The wrist of an underwater arm joins a flooded forearm tube to a dry gripper housing, and is the bulkhead between them. Datum: the tube's fore end.
- Tube: 25 × 1.2 mm. Four M3 screws in line on its port side, 9, 19, 34 and 50 mm behind. Its rear end, 66 mm behind, is welded to a block with a 14 mm cable hole.
- Housing: butts at 21 mm ahead. Its plug has a 42 mm pilot, 6 mm long, then a 2 mm O-ring for a 40 mm bore, 13 mm deep in all. Three M4 cone screws hold it, 3.2 mm behind the joint, at port and every 120°. A motor spacer needs a floor 17 mm deep.
- Arm cable: M8 gland from behind, 6 mm thread.
- Camera cable: M6 gland to starboard, 5.5 mm ahead, sealing on a 10 mm flat.
- Two in-line plugs, 9.5 × 4 × 10 and 4.5 × 4 × 10 mm, need a dry place.
- 1 MPa; 5 N m of bending.
- 120 a year.

All the seals are round and lie on parallel axes or flats, so this is a turned part with a few cross holes. Aluminium 6061 keeps the arm's end light; anodising protects it.

A 54 mm head holds the housing. Its 42 mm mouth narrows by a cone to the 40 mm seal bore, so the O-ring passes the screw holes untouched. Behind it a 22.35 mm spigot goes 63 mm into the tube, past the last screw. Over some 50 mm, 5 N m makes only 100 N of side force.

That long spigot is also the dry place for the plugs. A 13 mm bore runs 52 mm back from the floor. I set it 3 mm to starboard: that leaves 7.7 mm of metal for the M3 threads, which stay blind, so that no water from the tube gets through them to the plugs, and 1.7 mm on the other side. The M8 gland screws into the spigot's rear end.

A flat, 1.5 mm deep, gives the M6 gland its seal face.

The part in CadQuery (millimetres):

```python
"""Wrist collar. z runs forward along the arm from the elbow's axis, and the tube's fore end is z = 211; y points to port, x up."""

import cadquery as cq

TUBE_WALL = 1.2
BLOCK_TO = 145
LINK_D = 25
COLLAR_D, COLLAR_FROM, COLLAR_TO, COLLAR_BORE, FOREARM_SCREWS = 54, 211, 232, 40, (161, 177, 192, 202)
SPIGOT_FROM, COLLAR_FLOOR, COLLAR_FLAT, COLLAR_GLAND_AT = BLOCK_TO + 3, COLLAR_FROM + 4, 1.5, 216.5  # the wrist camera's gland seals on a flat to starboard
PLUG_ROOM_D, PLUG_ROOM_OFFSET, PLUG_ROOM_L = 13, 3, 52  # the wrist's two plugs lie in the collar's spigot, clear of its screws
NOSE_ANGLES = (90, 210, 330)
PITCH = {2: 0.4, 3: 0.5, 4: 0.7, 5: 0.8, 6: 1, 8: 1.25}
CHAMFER = 0.8


def half_section(*points):
    """The section of a turned piece, from (diameter, z) corners."""
    return cq.Workplane("XZ").polyline([(d / 2, z) for d, z in points]).close()


def keyed_mouth(bore, z, step):
    """Corners of the seat for a plug that is pushed in and held by cross screws; the O-ring passes the screws' holes untouched, and a cone leads it in."""
    return [(bore + 2 + 2 * 0.3, z), (bore + 2, z + 0.3 * step), (bore + 2, z + 6 * step), (bore, z + 8.7 * step)]


def blind(d, depth):
    return half_section((0, 0), (d, 0), (d, -depth), (0, -depth - 0.3 * d)).revolve(360, (0, 0), (0, 1))


def tapped(d, depth):
    """A blind thread, over its tap drill's hole."""
    core, bottom = d - PITCH[d], -depth - 2 * PITCH[d]
    return half_section(
        (0, 0), (d, 0), (d, -depth), (core, -depth), (core, bottom), (0, bottom - 0.3 * core)
    ).revolve(360, (0, 0), (0, 1))


def nose_screws(d, depth):
    """Three cone screws hold the nose, which is the gripper's housing, in the collar and clock it, so that it goes in without turning."""
    hole = cq.Workplane("YZ", origin=(COLLAR_D / 2, 0, COLLAR_TO - 3.2)).circle(d / 2).extrude(-depth)
    return [hole.rotate((0, 0, 0), (0, 0, 1), a) for a in NOSE_ANGLES]


spigot, core, deep = LINK_D - 2 * TUBE_WALL - 0.25, 8 - PITCH[8], COLLAR_FLOOR - PLUG_ROOM_L + 1

piece = half_section(
    (8, SPIGOT_FROM),
    (spigot - 2 * CHAMFER, SPIGOT_FROM),
    (spigot, SPIGOT_FROM + CHAMFER),
    (spigot, COLLAR_FROM),
    (COLLAR_D - 2 * CHAMFER, COLLAR_FROM),
    (COLLAR_D, COLLAR_FROM + CHAMFER),
    (COLLAR_D, COLLAR_TO - CHAMFER),
    (COLLAR_D - 2 * CHAMFER, COLLAR_TO),
    *keyed_mouth(COLLAR_BORE, COLLAR_TO, -1),
    (COLLAR_BORE, COLLAR_FLOOR),
    (0, COLLAR_FLOOR),
    (0, deep),
    (core, deep),
    (core, SPIGOT_FROM + 8),
    (8, SPIGOT_FROM + 8),
).revolve(360, (0, 0), (0, 1))

piece = piece.cut(blind(PLUG_ROOM_D, PLUG_ROOM_L).translate((0, -PLUG_ROOM_OFFSET, COLLAR_FLOOR)))

forearm_screw = tapped(3, 4.8).rotate((0, 0, 0), (1, 0, 0), -90)
for w in FOREARM_SCREWS:
    piece = piece.cut(forearm_screw.translate((0, spigot / 2, w)))

for hole in nose_screws(4, 8):
    piece = piece.cut(hole)

gland = cq.Workplane("XZ", origin=(0, COLLAR_FLAT - COLLAR_D / 2, COLLAR_GLAND_AT))
piece = (
    piece.cut(gland.rect(40, 40).extrude(2 * COLLAR_FLAT))
    .cut(gland.circle(6 / 2).extrude(-8))
    .cut(gland.circle((6 - PITCH[6]) / 2).extrude(-(COLLAR_D / 2 - COLLAR_FLAT - PLUG_ROOM_OFFSET)))
)

result = piece
```
